400 times a year, a welding robot's pedestal needs a removable closure that carries its main connector and its encoder battery. Dimensions are from the pedestal's foot and centre line: the opening is 112 mm wide from 46 to 184 high, in a flat face 146 wide that ends at 195, where a moving stop begins; six M5 tapped holes stand at ±64, at heights 50, 116 and 182, with a 1 mm gasket between. The connector, at height 156, needs a 66 × 35 cut-out and four M4 screws 83 × 32 apart. Inside, a cell holder has two M4 screws 80 apart at 77, a circuit board sits on two press-in standoffs of 4.2 mm, 62 apart at 119, and an M4 earth screw is needed. Expect spatter, and drag on the cable.

Everything here is a flat pattern of holes, so a laser-cut plate of S235 does it, drilled, tapped and painted. I make it 4 mm thick: an M4 thread then has 4 / 0.7 = 5.7 turns in the plate itself, and no loose nuts are needed behind the connector or the cell holder.

The outline is 144 × 160 mm, from 34 to 194 high. It overlaps the opening by 16 mm at the sides, 12 below and 10 above, and clears the stop by 1 mm. Six 5.5 mm holes take the M5 screws.

The earth thread goes at 47 mm to one side, level with the board. There it is clear of board, connector and cells, and its washer bears on bare metal: a 10 mm circle round the thread is masked on both faces before painting.

The model, in OpenSCAD:

```openscad
// Connector panel, laid flat: X runs from the pedestal's centre line, Y up from its foot, Z outwards from the gasket's side.

$fn = 96;

CLEAR = 5.5;  // for M5 screws
PANEL_TAPS = grid([-64, 64], [50, 116, 182]);
PANEL_T = 4;
PANEL_HALF = 72;
PANEL_Z = [34, 194];
PLUG_Z = 156;
CELL_Z = 77;
BOARD_Z = 119;
PLUG_TAPS = grid([-41.5, 41.5], [PLUG_Z - 16, PLUG_Z + 16]);
RETAINER_SCREW = 40;
RETAINER_TAPS = grid([-RETAINER_SCREW, RETAINER_SCREW], [CELL_Z]);
EARTH_TAP = [[-47, 119]];
TAP_D = 4;
BOARD_PITCH = 62;
STANDOFF_D = 4.2;
STANDOFF_HOLES = grid([-BOARD_PITCH / 2, BOARD_PITCH / 2], [BOARD_Z]);
eps = 0.01;

function grid(us, vs) = [for (u = us, v = vs) [u, v]];

module oblong(u0, u1, v0, v1, r) {
    offset(r) offset(delta = -r)
        translate([u0, v0]) square([u1 - u0, v1 - v0]);
}

module holes(spots, d) {
    for (p = spots)
        translate([p[0], p[1], -eps]) cylinder(d = d, h = PANEL_T + 2 * eps);
}

module plug_cut() {  // size 10 B
    translate([0, 0, -eps])
        linear_extrude(PANEL_T + 2 * eps)
            oblong(-33, 33, PLUG_Z - 17.5, PLUG_Z + 17.5, 3);
}

module panel() {
    difference() {
        linear_extrude(PANEL_T)
            oblong(-PANEL_HALF, PANEL_HALF, PANEL_Z[0], PANEL_Z[1], 6);
        plug_cut();
        holes(PANEL_TAPS, CLEAR);
        holes(PLUG_TAPS, TAP_D);
        holes(RETAINER_TAPS, TAP_D);
        holes(EARTH_TAP, TAP_D);
        holes(STANDOFF_HOLES, STANDOFF_D);
    }
}

panel();
```
